This column lifts a vehicle by 50 mm and houses its swivel. z runs up from the foot.

- Foot: a lift nut with a 47 mm pilot, 3 long, and six M3 on 53.5 mm. Above it lies a key whose two lugs, 14 wide and 9 high, pass out at ±y.
- Outside: a 60 mm guide bush covers z 20 to 83, and a wiper reaches z 84.
- Inside: an encoder, 47 mm, at z 34 to 40, locked from +y by an M4 set screw. Its 3 mm cable, already plugged, leaves in a 6 mm rubber grommet at z 15 toward −y.
- Two taper bearings, 47 mm outside and 12 wide, with cup backs at z 58.5 and 71.5; a 47 x 5 seal ending at z 90.
- A 10 mm stop pin circles at radius 35.5, its tip, bevelled by 1 mm, at z 85. It must stop 135° either side of −y.

Loads: 9.8 kN down, 200 N m at the stop. Damp and dusty. 200 a year.

A sliding surface in dust calls for hard chrome on ground steel, so the column is 42CrMo4 tube, turned, milled, ground and chromed to 59.94 mm. With a 47 mm bore the wall is 6.5 mm, and even at the notched foot 9.8 kN gives only 11 MPa. The bore lets the encoder and lower bearing enter from the foot.

A rib of 42 mm bore between z 58.5 and 71.5 backs both cups.

The swivel's stop is a solid dog, 84 mm across and 5 thick, that begins at z 85, just above the wiper. Its ends are hollowed to a radius of 5.2 mm to fit the pin. The pin's force is 200 / 0.0355 = 5.6 kN. Each hollow reaches 125° round the pin and so meets 8 mm of its width, over the 4 mm of height that the pin's bevel leaves: 176 MPa, which quenched and tempered 42CrMo4 bears.

Notches 14 mm wide in the foot take the key. The cable's 6 mm hole opens downward through a 3 mm slit, so the cable is laid in from below without taking off its plug.

The model, in CadQuery:

```python
"""Column."""

import math
import cadquery as cq

PITCH = {2.5: 0.45, 3: 0.5, 4: 0.7, 5: 0.8, 6: 1, 8: 1.25}
TAP_DRILL = {2.5: 2.05, 3: 2.5, 4: 3.3, 5: 4.2, 6: 5, 8: 6.8}
PRESS_HOLE = {5: 4.98, 10: 9.98, 47: 46.96, 110: 109.98}  # P7 for dowels and taper cups, N7 for ball bearings
DRILL_POINT, LEAD_IN = 140, 0.5
FLANGE_T = 10
FLANGE_TOP = 164
FLANGE_Z = FLANGE_TOP - FLANGE_T
COLUMN_D, COLUMN_Z, COLUMN_L = 59.94, 56.5, 90
COLUMN_BORE, COLUMN_RIB_D, COLUMN_RIB = 47, 42, (58.5, 71.5)
TAPER_BEARING = (30, 47, 12)
NUT_PILOT_L = 3
NUT_PCD = 53.5
KEY_W = 14
KEY_T = 9
LEAD_OUT_D, LEAD_OUT_AT, LEAD_SLIT = 6, 15, 3  # the swivel encoder's cable is laid into this keyhole from below
NECK_L = 63.5
RING_ENCODER_L = 6
SWIVEL = 135
STOP_R = 35.5
STOP_PIN = (10, 18)
DOG_D, DOG_T, DOG_SEAT_R, DOG_WRAP = 84, 5, 5.2, 125  # the column's stop dog; its hollow ends reach so many degrees round the pin


def polar(r, angle):
    return r * math.cos(math.radians(angle)), r * math.sin(math.radians(angle))


def half_section(profile):
    """The sketch of a turned piece, from (diameter, z)."""
    return cq.Workplane("XZ").polyline([(d / 2, z) for d, z in profile]).close()


def drill_depth(size, thread):
    return thread + 2 * PITCH[size]


def point_length(d):
    return d / 2 / math.tan(math.radians(DRILL_POINT / 2))


def tap_hole(size, thread):
    """The room of a tapped hole that enters at z = 0 toward +z: threaded, and drilled on to a point."""
    drill, drilled = TAP_DRILL[size], drill_depth(size, thread)
    return half_section([(0, 0), (size, 0), (size, thread), (drill, thread), (drill, drilled),
                         (0, drilled + point_length(drill))]).revolve(360, (0, 0), (0, 1))


CUP_SEAT_D, CUP_SEAT_AT, DOG_AT = PRESS_HOLE[COLUMN_BORE], COLUMN_RIB[0] - TAPER_BEARING[2], COLUMN_L - DOG_T
COLUMN_PROFILE = [(COLUMN_BORE, 0), (COLUMN_D, 0), (COLUMN_D, DOG_AT), (DOG_D, DOG_AT), (DOG_D, COLUMN_L), (CUP_SEAT_D, COLUMN_L),
                  (CUP_SEAT_D, COLUMN_RIB[1]), (COLUMN_RIB_D, COLUMN_RIB[1]), (COLUMN_RIB_D, COLUMN_RIB[0]), (CUP_SEAT_D, COLUMN_RIB[0]),
                  (CUP_SEAT_D, CUP_SEAT_AT), (COLUMN_BORE, CUP_SEAT_AT - 1)]
RING_ENCODER_Z = FLANGE_Z - NECK_L
SET_SCREW_AT = RING_ENCODER_Z + RING_ENCODER_L / 2 - COLUMN_Z
KEY_NOTCH_H, COLUMN_THREAD = NUT_PILOT_L + KEY_T + 0.1, 7


def dog_outline():
    """The column's top: round where the stop pin passes, with the dog toward +y."""
    end = SWIVEL - 90 - math.degrees((DOG_SEAT_R - STOP_PIN[0] / 2) / STOP_R)
    root, middle, tip = (cq.Vector(*polar(STOP_R, end)) + cq.Vector(*polar(DOG_SEAT_R, end + 180 - k * DOG_WRAP / 2)) for k in range(3))
    rim = tip.normalized() * (DOG_D / 2 + 0.5)
    return (
        cq.Workplane("XY", origin=(0, 0, DOG_AT))
        .moveTo(root.x, root.y)
        .threePointArc((middle.x, middle.y), (tip.x, tip.y))
        .lineTo(rim.x, rim.y)
        .threePointArc((0, rim.Length), (-rim.x, rim.y))
        .lineTo(-tip.x, tip.y)
        .threePointArc((-middle.x, middle.y), (-root.x, root.y))
        .threePointArc((0, -root.Length), (root.x, root.y))
        .close()
    )


column = (
    half_section(COLUMN_PROFILE)
    .revolve(360, (0, 0), (0, 1))
    .faces("<Z").edges().chamfer(LEAD_IN)
    .faces(">Z").edges().chamfer(0.3)
)

around_dog = (
    cq.Workplane("XY", origin=(0, 0, DOG_AT))
    .circle(DOG_D)
    .extrude(DOG_T)
    .cut(dog_outline().extrude(DOG_T))
)
column = column.cut(around_dog)

column = column.cut(cq.Workplane("XY").box(KEY_W, 2 * COLUMN_D, KEY_NOTCH_H, centered=(True, True, False)))

for d, z, side in ((LEAD_OUT_D, LEAD_OUT_AT, -1), (4, SET_SCREW_AT, 1)):
    column = column.cut(cq.Workplane("XZ", origin=(0, 0, z)).circle(d / 2).extrude(-side * DOG_D / 2))

column = column.cut(
    cq.Workplane("XY")
    .box(LEAD_SLIT, COLUMN_D, LEAD_OUT_AT, centered=(True, False, False))
    .translate((0, -COLUMN_D, 0))
)

nut_hole = tap_hole(3, COLUMN_THREAD).val()
nut_holes = (
    cq.Workplane("XY")
    .polarArray(NUT_PCD / 2, 0, 360, 6, rotate=False)
    .eachpoint(lambda place: nut_hole.moved(place))
)
column = column.cut(nut_holes)

result = column
```
